Two lead batteries, 29 kg together, stand end to end in a flat tray on a mobile robot, and we need an end stop for each end of the row. Measured from the battery's nominal end face, the tray has three M6 positions 16 mm out, at −26, 0 and +26 mm across; the middle one holds an upright threaded rod that the stop must pass. Battery length varies, so the stop has to adjust by 3 mm either way, and come off when a battery is changed. Braking at 2 m/s² on a 1:12 slope pushes with 29 × (2 + 0.82) = 82 N. The room is dry, though batteries can leave traces of acid. We need 100 a year.

The stop needs a flat face against the battery and a foot that slides, so it is an angle: laser-cut from 3 mm S235, folded once and zinc plated. No tool is needed.

The upright leg is 30 mm high and 80 mm wide. Even if all 82 N acted at its top edge, the bend would see 82 × 30 / (80 × 3² / 6) = 21 MPa, far below the steel's yield.

The foot is 28 mm long. Its three slots are centred 16 mm from the battery face and spaced 26 mm apart. Each is 6.6 mm wide with 6 mm between its end centres, which gives the 3 mm of adjustment each way. The middle slot clears the rod, and the outer two take the clamping screws. The slots start 9.7 mm from the face, clear of the bend, whose inside radius ends at 6 mm.

CAD program (build123d, mm):

```python
"""Battery chock."""

from build123d import *

CLEAR = {2: 2.4, 2.5: 2.9, 3: 3.4, 4: 4.5, 5: 5.5, 6: 6.6, 8: 9}
BATTERY = (165, 197, 170)
BATTERY_GAP = 6
ROD_X = 184
CHOCK, CHOCK_T, CHOCK_SCREW_Y, CHOCK_PLAY = (28, 80, 30), 3, 26, 3  # the end stops slide so far each way, to suit the blocks
CHOCK_SLOT = ROD_X - BATTERY[0] - BATTERY_GAP / 2

length, width, height = CHOCK
with BuildPart() as chock:
    with BuildSketch(Plane.XZ):
        RectangleRounded(100, 100, 2 * CHOCK_T, align=Align.MIN)
        with Locations((CHOCK_T, CHOCK_T)):
            RectangleRounded(100, 100, CHOCK_T, align=Align.MIN, mode=Mode.SUBTRACT)
        Rectangle(length, height, align=Align.MIN, mode=Mode.INTERSECT)
    extrude(amount=width / 2, both=True)
    with BuildSketch(), Locations((CHOCK_SLOT, 0)), GridLocations(0, CHOCK_SCREW_Y, 1, 3):
        SlotCenterToCenter(2 * CHOCK_PLAY, CLEAR[6])
    extrude(amount=CHOCK_T, mode=Mode.SUBTRACT)

result = chock.part
```
